- Carries a ring magnet on the output shaft of a valve actuator, so that sensors on a nearby board can read the shaft's angle over a whole turn.
- Datum: the shoulder on the shaft, height 0.
- Shaft above the shoulder: 8 mm round with two flats 6 mm apart, 3.5 mm long, with an M3 thread in its end.
- Magnet: bonded ferrite, 49 mm outside, 46.1 mm inside, 3 mm high. It must sit from 0.7 to 3.7 mm and be concentric with the shaft.
- Below, a fixed lid lies at -0.2 mm. Above, the cover leaves 7 mm at the wheel's edge and 10.9 mm over the shaft, both from the datum. Screw heads and caps limit the radius to 25.9 mm.
- Load: only the magnet's few grams; a quarter turn in about 7 s.
- The angle must not slip on the shaft over the product's life.
- 20,000 a year, assembled by hand.

Hardly any force acts here; what counts is that the magnet keeps its place and angle. ABS moulds accurately and takes glue, so it suits a light wheel.

A hole with flats, 6.1 mm across them, fits the shaft and fixes the angle. The hub closes over the shaft's end in a 1.2 mm floor with a 3.3 mm hole, and an M3 screw clamps it down. The screw only holds; the flats turn the wheel.

The rim is 46.0 mm across, just under the magnet's bore, and centres it. A flange of 24.5 mm radius on top stops the magnet at 3.7 mm as it is pushed on from below, so the glue needs no height gauge. The rim starts at 0.7 mm and clears the lid by 0.9 mm. Hub and rim are joined by a disc 1.6 mm thick, close to the rim's own 1.55 mm, so the wheel cools evenly and stays round.

The part in build123d (millimetres):

```python
"""Feedback wheel. Turns with the output shaft and carries the ring magnet."""

from build123d import *

journal_d = 8
shaft_z = (80.6, 122.8)
wheel_seat = 119.3
wheel_flats = 6
feedback_r = 23
magnet_t = 1.5


def turned(points):
    """A solid of revolution about Z, from (r, z) corners."""
    with BuildPart() as body:
        with BuildSketch(Plane.XZ):
            Polygon(*points, align=None)
        revolve(axis=Axis.Z)
    return body.part


seat = shaft_z[1] - wheel_seat + 0.2
with BuildPart() as wheel:
    add(turned([(0, 0), (6, 0), (6.05, seat - 1.6), (feedback_r - 1.6, seat - 1.6), (feedback_r - 1.55, 0.7), (feedback_r, 0.7), (feedback_r, seat), (feedback_r + magnet_t, seat),
                (feedback_r + magnet_t, seat + 1), (feedback_r - 1.6, seat + 1), (feedback_r - 2.6, seat), (7, seat), (6, seat + 1), (0, seat + 1)]))
    with BuildSketch():
        Circle(journal_d / 2 + 0.03)
        Rectangle(wheel_flats + 0.1, journal_d + 1, mode=Mode.INTERSECT)
    extrude(amount=seat - 0.2, mode=Mode.SUBTRACT)
    Hole(1.65)

result = wheel.part
```
